- Backbone of a small sprung track unit; 20 a year.
- Datum: front crank pivot, x rearward, z up.
- Crank pivots cross at x = 0, 166 and 346, in pressed 10 mm bushes. Crank plates swing either side, 11 mm apart.
- Parts seat on top and bottom at z = ±10.
- Threaded cores, 16.5 x 6.5 mm, slide inside around each pivot. A 16.8 x 6.8 mm plug enters 30 mm at the rear, x = 484.
- M3 from above: 0, 104, 110.5, 166, 284, 290.5, 346. From below: 151.5, 158.
- Through both walls: M3 at -62, -31.5, 462, 476; M4 at -48.
- Hull, from below: M4 at 79, 91, 245, 257, 425, 437; 3 mm dowels at 85, 251, 431.
- A moving idler carrier reaches back to x = -95 at the level of the spine's top.
- Bending: up to 11.5 N m. Dry use.

The parts on the spine ask for a hollow bar that is 20 mm high, passes between plates 11 mm apart and accepts a plug nearly 17 x 7 mm. A stock 20 x 10 x 1.5 extrusion does that, with 0.5 mm left on each side for the cranks. At 20 a year I saw it to length, then drill and ream it in a jig.

It runs from x = -86 to 484, 570 mm in all. The front end stops 9 mm short of the idler carrier's rearmost reach.

The wall is too thin to thread, so every screw hole is a clearance hole, and the cores inside or nuts hold the threads. The dowel holes are 3 mm, to locate the hull.

The most heavily drilled section is at x = -48, where both walls lose 4.2 mm. About 270 mm³ of section modulus remains, and 11.5 N m there would give 43 MPa, well inside what 6063-T6 carries.

CAD program (FreeCAD, mm):

```python
"""Spine."""

import math

import FreeCAD as App
import Part
from FreeCAD import Vector

SIDES = (-1, 1)
M3_CLEAR, M3_CLOSE, M4_CLEAR, M4_CLOSE = 3.4, 3.2, 4.5, 4.2
SPINE_H, SPINE_W = 20, 10
SPINE_WALL = 1.5
SPINE_FRONT, SPINE_REAR = -86, 484
CRANK_X = (0, 166, 346)
SPROCKET_X = 502
MOUNT_SCREWS = (79, 91)
MOUNT_DOWEL_D = 3
MOUNT_DOWEL = sum(MOUNT_SCREWS) / 2
BUSH_D = 10
BRACKET_SCREWS = (-6, 0.5)
LOWER_BRACKET, UPPER_BRACKET = -14, -56  # from a crank's pivot
BRACKET_X = (CRANK_X[1] + LOWER_BRACKET, CRANK_X[1] + UPPER_BRACKET, CRANK_X[2] + UPPER_BRACKET)
GUIDE_X = -48
GUIDE_SCREWS = (UPPER_BRACKET + BRACKET_SCREWS[0] - GUIDE_X, 16.5)
PLUG_BOLTS = (-26, -40)
BRACKET_FOOT = [x + 1j * side * SPINE_H / 2 for x, side in zip(BRACKET_X, (-1, 1, 1))]


def spine_holes():
    """The upright holes of the spine: x, the wall (1 top, -1 bottom) and the diameter."""
    holes = [(x, 1, M3_CLEAR) for x in CRANK_X]
    for foot in BRACKET_FOOT:
        wall = round(math.copysign(1, foot.imag))
        holes += [(foot.real + wall * x, wall, M3_CLEAR) for x in BRACKET_SCREWS]
    holes += [(GUIDE_X + x, wall, M3_CLEAR) for x in GUIDE_SCREWS for wall in SIDES]
    holes += [(GUIDE_X, wall, M4_CLOSE) for wall in SIDES]
    holes += [(crank + x, -1, M4_CLEAR) for crank in CRANK_X for x in MOUNT_SCREWS]
    holes += [(crank + MOUNT_DOWEL, -1, MOUNT_DOWEL_D) for crank in CRANK_X]
    return holes + [(SPROCKET_X + x, wall, M3_CLOSE) for x in PLUG_BOLTS for wall in SIDES]


def spine_bar(width, height):
    """A bar of the spine's length, centred on the x axis."""
    corner = Vector(SPINE_FRONT, -width / 2, -height / 2)
    return Part.makeBox(SPINE_REAR - SPINE_FRONT, width, height, corner)


spine = spine_bar(SPINE_W, SPINE_H).cut(
    spine_bar(SPINE_W - 2 * SPINE_WALL, SPINE_H - 2 * SPINE_WALL)
)
cutters = [
    Part.makeCylinder(BUSH_D / 2, 2 * SPINE_W, Vector(x, -SPINE_W, 0), Vector(0, 1, 0))
    for x in CRANK_X
]
for x, wall, diameter in spine_holes():
    base = Vector(x, 0, wall * SPINE_H / 2 - 2 * SPINE_WALL)
    cutters.append(Part.makeCylinder(diameter / 2, 4 * SPINE_WALL, base))

result = spine.cut(cutters)
Part.show(result)
```
